Two stereo cameras look forwards and up from the front of an indoor robot's base. One bracket must hold both behind their windows. Measure from the robot's middle and the straight front edge of the deck on either side of it, at the deck's top face.
- Camera backs: centres 92 mm to each side, 35 mm ahead and 25 mm below. The cameras look 50 degrees above the horizontal.
- Each camera is 62 by 22 mm and 20 mm deep, weighs 45 g, and has two M3 threads, 6 mm deep and 44 mm apart across the robot.
- Deck: M4 threads 55 and 83 mm to each side, 12 mm behind the edge.
- A scanner's base fills the middle 74 mm of the deck, where a tongue 76 mm wide stands 7 mm ahead of that edge.
- Dry interior; 1,500 a year.

The cameras sit ahead of the deck and lower than it, so the bracket is a plate that lies on the deck and slopes down over its edge. Cameras looking up at 50 degrees need a back plate at 40 degrees to the deck, and that is the only bend angle. Both feet lie on the same bend line and are formed in one stroke, so the two cameras stay in line with each other.

It is laser-cut from 2 mm 5052, which bends well at a 2 mm inner radius and is ample for two 45 g cameras. A strip 248 mm long runs behind both. Two feet, each 54 mm wide, rise from it to the deck's threads. The 84 mm space between them clears the scanner's base by 5 mm a side. Through 2 mm of sheet, an M3 x 6 screw still has 4 mm of thread in the camera.

CAD program (CadQuery, mm):

```python
"""Camera bracket. Holds both stereo cameras behind their windows.

Drawn in its place on the robot: the origin lies on the floor under the middle of the drive axle, the front points to -y and z is up.
The deck's straight front edge is at y = -236, its top face at z = 190.
"""

import math
import cadquery as cq

LENS = 2
CLEAR = {3: 3.4, 4: 4.5, 5: 5.5, 6: 6.6, 8: 9}  # clearance holes, ISO 273 medium
EYE_X = 92
EYE_AT = (-289, 187)
EYE_TILT = 40
DECK_Z = 186
DECK = 4
SIDES = (1, -1)


def polar(length, degrees):
    return cq.Vector(length * math.cos(math.radians(degrees)), length * math.sin(math.radians(degrees)))


EYE_NORMAL = polar(1, 90 + EYE_TILT)
EYE_PLANE = cq.Plane(origin=(0, *EYE_AT), xDir=(1, 0, 0), normal=(0, EYE_NORMAL.x, EYE_NORMAL.y))
EYE_DEPTH = 6
DECK_TOP = DECK_Z + DECK
EYE_BRACKET_SCREWS = [(side * x, -224) for side in SIDES for x in (55, 83)]
CAMERA, CAMERA_HOLES = (62, 22, 20), 44
EYE_BACK, EYE_SHEET = -EYE_DEPTH - LENS - 0.5 - CAMERA[2], 2

# The sheet's middle line in the side view: foot, bend, rear edge
thickness = EYE_SHEET
way, level = polar(1, EYE_TILT), DECK_TOP + thickness / 2
middle = cq.Vector(*EYE_AT) + EYE_NORMAL * (EYE_BACK - thickness / 2)
foot = middle - way * 13
bend = middle + way * ((level - middle.y) / way.y)

across = EYE_NORMAL * (thickness / 2)
miter = polar(thickness / 2 / math.cos(math.radians(EYE_TILT / 2)), 90 + EYE_TILT / 2)
outer, inner = bend + miter, bend - miter

bracket = (
    cq.Workplane("YZ")
    .polyline([
        foot + across,
        outer,
        (-212, level + thickness / 2),
        (-212, level - thickness / 2),
        inner,
        foot - across,
    ])
    .close()
    .extrude(124, both=True)
    .edges(cq.selectors.NearestToPointSelector((0, outer.x, outer.y)))
    .fillet(2 * thickness)
    .edges(cq.selectors.NearestToPointSelector((0, inner.x, inner.y)))
    .fillet(thickness)
)

# Cutouts between and beside the two arms of each camera
for x0, x1 in ((-42, 42), (96, 130), (-130, -96)):
    window = cq.Sketch().rect(x1 - x0, 90 - 13).vertices().fillet(3)
    bracket = bracket.cut(
        cq.Workplane(EYE_PLANE)
        .workplane(offset=-80)
        .placeSketch(window.moved(cq.Location(cq.Vector((x0 + x1) / 2, (13 + 90) / 2, 0))))
        .extrude(80)
    )

# Deck screws
bracket = bracket.cut(
    cq.Workplane("XY", origin=(0, 0, DECK_TOP))
    .pushPoints(EYE_BRACKET_SCREWS)
    .circle(CLEAR[4] / 2)
    .extrude(thickness)
)

# Camera screws
bracket = bracket.cut(
    cq.Workplane(EYE_PLANE)
    .workplane(offset=EYE_BACK - 3)
    .pushPoints([(eye * EYE_X + side * CAMERA_HOLES / 2, 0) for eye in SIDES for side in SIDES])
    .circle(CLEAR[3] / 2)
    .extrude(4)
)

result = bracket
```
